- Job: ties one corner of a 4.3 t sheet folding machine to a concrete floor with one M20 anchor.
- Datum: the outer face of the machine's upright wall, 223 mm wide, which itself stands on the floor.
- On top of the part stand a backing plate, 200 mm wide and 10 mm thick, flat against that wall, and two gussets 20 mm thick. The gussets' outer faces are 200 mm apart and they reach 62 mm out from the wall.
- The anchor's 37 mm washer and a socket must get in from above. At the machine's two front corners a screwed-on guard, 20 mm wide, hangs straight over the anchor, 143 mm above the part.
- Load: at worst half the machine, 21 kN, if an uneven floor leaves it standing on two opposite corners and the frame beside the part carries nothing.
- Dry indoor hall.
- 240 a year.

This part has to spread a corner's weight and give the anchor a hole, so a flat plate is enough: 200 x 62 x 12 mm in S235, laser cut with its hole and welded to the wall and the uprights. It needs no machining.

The outline follows the backing plate and gussets, so they stand on it over their full length. At 21 kN, the pressure on the concrete is about 1.8 MPa.

The 24 mm hole gives an M20 anchor 2 mm of room all round, for a hole drilled slightly off in the floor. Its centre is 38 mm from the wall. A 37 mm washer then clears the backing plate by 9.5 mm and still lies 5.5 mm inside the front edge. Between the gussets there is 160 mm for the socket. At the front corners the anchor is set and tightened before the guard is screwed on.

The part in build123d (millimetres):

```python
"""Foot base."""

from build123d import *

RIGHT = (1, 0, 0)
REAR = (0, 1, 0)
UP = (0, 0, 1)
CUT = Mode.SUBTRACT
STANDING = (Align.CENTER, Align.CENTER, Align.MIN)
FOOT_W = 200
FOOT_OUT = 62
FOOT_BASE_T = 12


def facing(at, way, across=None):
    """The place whose z points along way, and whose x points across."""
    way, across = Vector(way).normalized(), Vector(across or (REAR if abs(way[0]) == 1 else RIGHT))
    return Location(Plane(at, across - way * across.dot(way), way))


def block(x0, x1, y0, y1, z0, z1, mode=Mode.ADD):
    with Locations(((x0 + x1) / 2, (y0 + y1) / 2, (z0 + z1) / 2)):
        Box(abs(x1 - x0), abs(y1 - y0), abs(z1 - z0), mode=mode)


def pegs(points, way, d, length, mode=Mode.ADD):
    with Locations(*[facing(p, way) for p in points]):
        Cylinder(d / 2, length, align=STANDING, mode=mode)


def holes(points, way, d, depth):
    pegs(points, way, d, depth, CUT)


with BuildPart() as part:
    block(-FOOT_W / 2, FOOT_W / 2, -FOOT_OUT, 0, 0, FOOT_BASE_T)
    holes([(0, -38, 0)], UP, 24, FOOT_BASE_T)  # for an M20 floor anchor

result = part.part
```
